**Background:** after scoring, a glass sheet is broken by raising a straight bar under the score. This is the longest length on the table's centre line.

**Requirements**
- It is carried by a steel tube 40 mm wide and 1,150 long, whose top lies 20 mm below the table's surface. Take the tube's middle as x 0. Its top has M4 threaded holes on the centre line at x -500, 0 and 500.
- At rest its top is level with the table; it rises 10 mm, with up to 3.4 kN.
- Neighbours at rest: deck boards 22 mm each side of the centre line, a crossing bar's edge at x -627.5, and a wooden edging at x 614. It must rise freely past all of them.
- It must not scratch or chip glass that slides over it.
- It must be replaceable from above with hand tools.
- 60 a year.

Glass slides over this bar all day, so it is wood: cherry, sawn from planed strip.

The section follows from the gap and the tube: 40 wide leaves 2 mm to each board, and 20 high brings the top level with the table. The same 2 mm at each end gives a length of 1,237.5 mm, from x -625.5 to 612. The bar therefore overhangs its tube a little at both ends, so the break line has almost no gap.

The tube takes the bending; the wood only passes the thrust on. Three M4 countersunk screws, at -500, 0 and 500, hold it down. Countersinks of 9 mm would bring the heads level with the wood and no lower, so the first wear would leave steel standing proud under the glass, to scratch it. The countersinks are therefore 12 mm wide, which sinks the heads 1.5 mm. The screws must still be driven fully home, and a worn bar should be changed before the heads stand proud.

CAD program (CadQuery, mm):

```python
"""Long bar."""

import cadquery as cq

CLEAR = {4: 4.5, 5: 5.5, 6: 6.6, 8: 9, 10: 11, 16: 17.5}  # clearance holes, ISO 273
SUNK_HEAD = 9
HEAD_SINK = 1.5  # the heads lie so far below the top, so that wear doesn't bring them to the glass
TABLE_Y = 1850
SLOT_Y = 1090
SLOT_W = 250
SLOT_IN, SLOT_OUT = SLOT_Y - SLOT_W / 2, SLOT_Y + SLOT_W / 2
LIP = 10
SHEET = 1.5
DECK_TUBE = (40, 60, 4)
HALF = DECK_TUBE[0] / 2
END_TUBE_Y = TABLE_Y - SHEET - HALF
OUT_TUBE_Y, IN_TUBE_Y = SLOT_OUT + SHEET + HALF, SLOT_IN - SHEET - HALF
RIB_X = 45  # tubes each side of a breaking bar
SHORT_RIB = END_TUBE_Y - OUT_TUBE_Y - 2 * HALF
NEAR_FIELD_Y = -IN_TUBE_Y + HALF + SHORT_RIB / 2
CROSS_BAR_Y = NEAR_FIELD_Y + SHORT_RIB / 2 + HALF + RIB_X
LONG_FIELD_Y = (IN_TUBE_Y + CROSS_BAR_Y + RIB_X) / 2
BAR_W = 40
BAR_H = 20
BAR_GAP = 2
GROOVE = BAR_W / 2 + BAR_GAP
LONG_SCREWS = (-500, 0, 500)


def countersunk(body, points):
    """For M4 screws, ISO 10642."""
    return (
        body.faces(">Z")
        .workplane(origin=(0, 0, 0))
        .pushPoints(points)
        .cskHole(CLEAR[4], SUNK_HEAD + 2 * HEAD_SINK, 90)
    )


x0 = CROSS_BAR_Y + GROOVE - LONG_FIELD_Y
x1 = SLOT_IN - LIP - BAR_GAP - LONG_FIELD_Y
screws = LONG_SCREWS

bar = cq.Workplane("XY").box(x1 - x0, BAR_W, BAR_H).translate(((x0 + x1) / 2, 0, 0))

result = countersunk(bar, [(x, 0) for x in screws])
```
